A ceramic tube must not stand directly on steel. Please design what goes between.

The tube weighs 2.8 kg, is 60 mm outside and 50 mm inside, and has 1 mm chamfers on its end. It stands upright in a stainless flange, in a bore of 61 mm with a flat ledge at the bottom. The ledge's own opening is 52 mm, and a pedestal passes up through it, so nothing may reach further in. Between ledge and tube there may be 1 to 3 mm.

The place is inside the vacuum, in a water-cooled flange that stays below 180 °C. Rubber rings higher up do the sealing. One per furnace, 30 a year.

Fired alumina chips where it meets a hard high spot, so the seat has to give a little. It must also survive 180 °C and release little gas in vacuum. PTFE does all three.

The part is a flat ring 2 mm thick, 59.6 mm outside and 54 mm inside. The outside leaves 0.7 mm all round in the flange's bore when cold, and needs it: from 20 to 180 °C PTFE grows by about 2%, here 1.2 mm across, and the steel bore by only 0.2 mm. That leaves 0.2 mm all round when hot. A ring of 60.6 mm also drops in when cold, but at 180 °C it is 0.6 mm too large and jams.

The ring can lie 0.7 mm off centre. With an inside as wide as the ledge's opening it would reach that far into the pedestal's way. At 54 mm the inside stands back 1 mm all round, so the ring stays at least 0.3 mm clear of the opening wherever it lies.

PTFE creeps under load, but there is hardly any here. The tube's flat end bears between 54 and 58 mm diameter, about 350 mm², so 27 N gives 0.08 MPa.

It is turned and parted from PTFE tube, which wastes less than solid bar and needs no tool.

CAD program (build123d, mm):

```python
"""Tube cushion."""

from build123d import *

UP = (0, 0, 1)
TUBE_SEAT_D = 61
NECK_BORE = 52


def outline(points):
    """A polygon of (u, v) or (u, v, corner radius)."""
    with BuildSketch() as shape:
        Polygon(*[p[:2] for p in points], align=None)
        for u, v, radius in (p for p in points if len(p) == 3):
            fillet(shape.vertices().sort_by_distance((u, v, 0))[0], radius)
    return shape.sketch


def turned(profile, origin=(0, 0, 0), way=UP, mode=Mode.ADD):
    """A profile of (radius, height) revolved about way."""
    frame = Plane(origin, z_dir=way)
    revolve(Plane(origin, x_dir=frame.x_dir, z_dir=-frame.y_dir) * outline(profile), Axis(origin, way), mode=mode)


def sleeve(outside, inside, z0, z1, mode=Mode.ADD):
    turned([(inside / 2, z0), (outside / 2, z0), (outside / 2, z1), (inside / 2, z1)], mode=mode)


with BuildPart() as washer:
    # At 180 C the PTFE outgrows the steel bore by 1.0; the inside clears the ledge's opening wherever the ring lies
    sleeve(TUBE_SEAT_D - 1.4, NECK_BORE + 2, 0, 2)

result = washer.part
```
